Under a sink or worktop, a hand-tightened nut clamps a faucet leg with 490 to 980 N, and something has to spread that load on the deck's rough underside and keep it up as things settle. Take the nut's face, 46.9 mm across, as zero. On it lies a slippery washer, 48 × 36 mm and 0.5 mm thick, round a 35.5 mm boss that rises to 1.2 mm; the boss should centre the new part too but never reach the deck. The hole above is up to 35 mm wide, and through a 1 mm deck a 34 mm centring ring pokes 0.5 mm out below. A circle of 65 mm is free. It is damp there, and 6,000 are used a year.

Rubber does both jobs: it beds into a rough surface and stays sprung. I cut the washer from EPDM sheet on a steel-rule die, since a flat ring of even thickness is all that is needed and EPDM stands damp.

The bore is 36 mm. That slips over the boss with 0.25 mm a side and clears the centring ring by 1 mm a side under the thinnest deck. The outside is 48 mm, the same as the slippery washer beneath. Both overhang the nut's face by 0.6 mm all round, so only the 710 mm² above that face are firmly backed. They carry 980 N at 1.4 MPa.

At 2 mm thick, its top lies 2.5 mm above the nut's face, 1.3 mm over the boss, so the boss can't take the load when the rubber is squeezed. The boss still reaches 0.7 mm into the bore, enough to centre it.

The part in CadQuery (millimetres):

```python
"""Deck washer. Its underside is z = 0 here, 0.5 mm above the nut's face."""

import cadquery as cq

WASHER_D, WASHER_BORE, WASHER_T = 48, 36, 2  # under the deck; its bore clears the centring ring below a thin one
outside = WASHER_D
bore = WASHER_BORE
thickness = WASHER_T

result = (
    cq.Workplane("XY")
    .circle(outside / 2)
    .circle(bore / 2)
    .extrude(thickness)
)
```
